This plate closes the underside of a robot's cast aluminium base, which is bolted down on a flat bench. Positions are in mm from the base's upright axis, x forward and y left; heights are from the bench.

- Seat: a recess 6.5 mm deep. Its outline runs taut round 10.5 mm radii centred on (46, ±82), (77, ±28), (-46, ±82) and (-82, ±48).
- A rubber gasket, 0.4 mm thick when squeezed, lies between seat and plate.
- Thirteen M3 threads in the seat: (76, ±25), (55, -60), (64, 59), (±46, 81), (0, 87), (-63, 66), (-84, ±45), (-56, -59), (±25, -88).
- Nothing may touch the bench.
- Parts inside the base come down to 14 mm.
- Sealed to IP67: 1 m of water, 10 kPa. Coolant may stand on the bench.
- 4,000 a year.

The plate has to stay flat on its gasket and keep its screw heads off the bench, so thickness is the main choice.

I take 4 mm. Under 10 kPa, a plate supported over about 170 mm bows 0.0443 × 0.01 × 170⁴ / (70,000 × 4³) = 0.08 mm; at 2 mm it would be eight times that. The rear edge also has 90 mm between screws, where a thin sheet would let the gasket go slack. Thicker doesn't fit: 6.5 - 0.4 - 4 leaves 2.1 mm for button heads 1.65 mm high, and a 5 mm plate would push them into the bench.

5052 aluminium stands up to coolant without paint. The piece is flat with plain holes, so laser cutting makes all of it. The outline follows the recess with 0.5 mm of play all round. The thirteen holes are 3.6 mm, and the thinnest web to the edge is 2.2 mm.

The model, in build123d:

```python
"""Bottom plate. X and Y are the base's; z = 0 is the plate's underside, which lies 2.1 mm above the bench."""

import math
from functools import cache
from typing import NamedTuple
from build123d import *

DRAFT = math.tan(math.radians(1))
BOTTOM_SHEET = 4
BOTTOM_PLATE = [(46, -82, 10), (77, -28, 10), (77, 28, 10), (46, 82, 10), (-46, 82, 10), (-82, 48, 10), (-82, -48, 10), (-46, -82, 10)]
BOTTOM_BOSSES = [(76, 25), (76, -25), (55, -60), (-56, -59)]
BOTTOM_SCREWS = BOTTOM_BOSSES + [(64, 59), (46, 81), (0, 87), (-46, 81), (-63, 66), (-84, 45), (-84, -45), (-25, -88), (25, -88)]


class Side(NamedTuple):
    """A face of a piece: its plane, and whether it looks along the plane's normal (1) or against it (-1)."""
    plane: Plane
    way: int

    def at(self, point=(0, 0), lift=0):
        return Location(Plane(self.plane.from_local_coords((*point, self.way * lift)), self.plane.x_dir, self.plane.z_dir * self.way))

    def spots(self, points, lift=0):
        return [self.at(p, lift) for p in points]

    def lifted(self, lift):
        return Side(self.plane.offset(self.way * lift), self.way)


def top(z):
    return Side(Plane.XY.offset(z), 1)


def outline(circles, inset=0):
    """A band drawn taut round circles (u, v, radius), listed anticlockwise."""
    discs = [(Vector(u, v), max(r - inset, 0.5), max(inset + 0.5 - r, 0)) for u, v, r in circles]
    normals = []
    for a, b in zip(circles, circles[1:] + circles[:1]):
        normals.append(math.atan2(b[1] - a[1], b[0] - a[0]) - math.acos((a[2] - b[2]) / math.dist(a[:2], b[:2])))
    arcs = []
    for k, (centre, radius, shift) in enumerate(discs):
        start, turn = normals[k - 1], (normals[k] - normals[k - 1]) % math.tau
        ways = [Vector(math.cos(start + f * turn), math.sin(start + f * turn)) for f in (0, 0.5, 1)]
        centre -= ways[1] * (shift / math.cos(turn / 2) if shift else 0)
        arcs.append([centre + way * radius for way in ways])
    return Wire([e for a, b in zip(arcs, arcs[1:] + arcs[:1]) for e in (Edge.make_three_point_arc(*a), Edge.make_line(a[2], b[0]))])


def prism(side, circles, height):
    return Solid.extrude(side.plane * Face(outline(circles)), side.plane.z_dir * side.way * height)


def turned(profile):
    """A solid of revolution about Z from (radius, z) corners."""
    points = [p for k, p in enumerate(profile) if math.dist(p, profile[k - 1]) > 1e-6]
    return Solid.revolve(Face(Wire.make_polygon([(r, 0, z) for r, z in points])), 360, Axis.Z)


def bosses(side, points, diameter, length, lean=1.5 * DRAFT):
    """Drafted bosses whose tops lie on a face."""
    boss = turned([(0, 0), (diameter / 2, 0), (diameter / 2 + lean * length, -length), (0, -length)])
    return [at * boss for at in side.spots(points)]


def pierce(points, diameter):
    add(bosses(top(20), points, diameter, 40, 0), mode=Mode.SUBTRACT)


@cache
def make_bottom_plate():
    with BuildPart() as part:
        add(prism(top(0), BOTTOM_PLATE, BOTTOM_SHEET))
        pierce(BOTTOM_SCREWS, 3.6)
    return part.part


def point(frame, local=(0, 0, 0)):
    return [round(v, 3) for v in (frame * Pos(*local)).position]


def lift(z):
    return Pos(0, 0, z)


result = make_bottom_plate()
```
